- Carries a robot's motor drives behind its front door and takes their heat. 30 a year.
- Datum: centre line y = 0, floor z = 0.
- Fixed to two posts, 38.1 mm wide, with M5 at y = ±201, z = 325 and 494. Side covers stand at y = ±220.
- Front: three drives, 80 × 140 mm, at y = −86, 0 and 86, z = 410; a brake release, 44 × 110, at (156, 420); a resistor module, 52 × 110, at (−161, 420).
- Rear: two contactors, 48 × 56, at (−129, 440) and (−43, 440); clips for two moving cables.
- Each device has an M4 screw 8 mm above and below its body. All together weigh about 3.5 kg.
- Power cables must cross between front and rear above the devices.
- A door rib passes at z = 293.
- Devices are swapped on site, from one side.

Three drives sit side by side with 6 mm between them, so much of their heat has to leave through their backs. A 6.35 mm plate of 5052 aluminium spreads it over 426 × 193 mm and is left unpainted.

That thickness also takes M4 threads directly. An M4 × 8 screw through a device's 3 mm ear engages over 5 mm, or 1.25 diameters, which is enough for a drive of 0.65 kg. The sixteen device and clip screws therefore need no nuts, and a technician can change a drive from the front alone.

The plate ends 12 mm beyond its four post screws. This keeps it 7 mm inside the side covers and 20 mm above the door rib. Along the top edge a notch, 356 mm wide and 8 mm deep, lets cables cross over the devices; the full height remains at the posts.

It is laser cut flat, then tapped in a jig.

CAD program (build123d, mm):

```python
"""Drive panel."""

from functools import cache
from build123d import *

T6 = 6.35
CLEAR = {3: 3.4, 4: 4.5, 5: 5.5, 6: 6.6, 8: 9, 10: 11, 12: 13}
SIDES = (-1, 1)
SEAM_Y = 220
POST = 38.1
POST_Y = SEAM_Y - POST / 2
DRIVE_PANEL_SCREW_Z = (325, 494)
DRIVE, DRIVES_AT = (80, 140, 36, 4), [(-86, 410), (0, 410), (86, 410)]
CONTACTOR, CONTACTORS_AT = (48, 56, 50, 2), [(-129, 440), (-43, 440)]
RELEASE, RELEASE_AT = (44, 110, 24, 1), (156, 420)
SHUNT, SHUNT_AT = (52, 110, 26, 2), (-161, 420)
EAR = 8
CLIP_EAR = 9
TRACTION_CABLE = 13
ENCODER_CABLE = 6
ENCODER_CLIP_AT = (20, 400)
TRACTION_CLIP_AT = (80, 346)


def clip_ear(d):
    """From a cable to the screw of its clip."""
    return d / 2 + CLIP_EAR


def outline(points, radius=0):
    """A polygon with rounded corners."""
    with BuildSketch() as sketch:
        area = sum(a[0] * b[1] - a[1] * b[0] for a, b in zip(points, points[1:] + points[:1]))
        Polygon(*(points if area > 0 else points[::-1]), align=None)
        if radius:
            fillet(sketch.vertices(), radius)
    return sketch.sketch


def through(d, points):
    """Holes along z through the whole piece."""
    with Locations(*points):
        Hole(d / 2)


def ears(size, middle):
    """The two screws of a device, above and below its body."""
    return [(middle[0], middle[1] + s * (size[1] / 2 + EAR)) for s in SIDES]


DRIVE_EARS = [p for middle in DRIVES_AT for p in ears(DRIVE, middle)] + ears(RELEASE, RELEASE_AT) + ears(SHUNT, SHUNT_AT)
SWITCHGEAR_EARS = [p for middle in CONTACTORS_AT for p in ears(CONTACTOR, middle)]


@cache
def make_drive_panel():
    """Drawn in (y, z). It is the drives' heat sink too."""
    low, high, half = DRIVE_PANEL_SCREW_Z[0] - 12, DRIVE_PANEL_SCREW_Z[1] + 12, POST_Y + 12
    with BuildPart() as panel:
        extrude(outline([(-half, low), (half, low), (half, high), (-half, high)], 4), T6)
        through(CLEAR[5], [(s * POST_Y, z) for s in SIDES for z in DRIVE_PANEL_SCREW_Z])
        through(4, DRIVE_EARS + SWITCHGEAR_EARS + [(y - clip_ear(d), z) for d, (y, z) in ((TRACTION_CABLE, TRACTION_CLIP_AT), (ENCODER_CABLE, ENCODER_CLIP_AT))])
        with BuildSketch():  # cables pass over the devices
            with Locations((0, high)):
                RectangleRounded(2 * half - 70, 16, 4)
        extrude(amount=T6, mode=Mode.SUBTRACT)
    return panel.part


result = make_drive_panel()
```
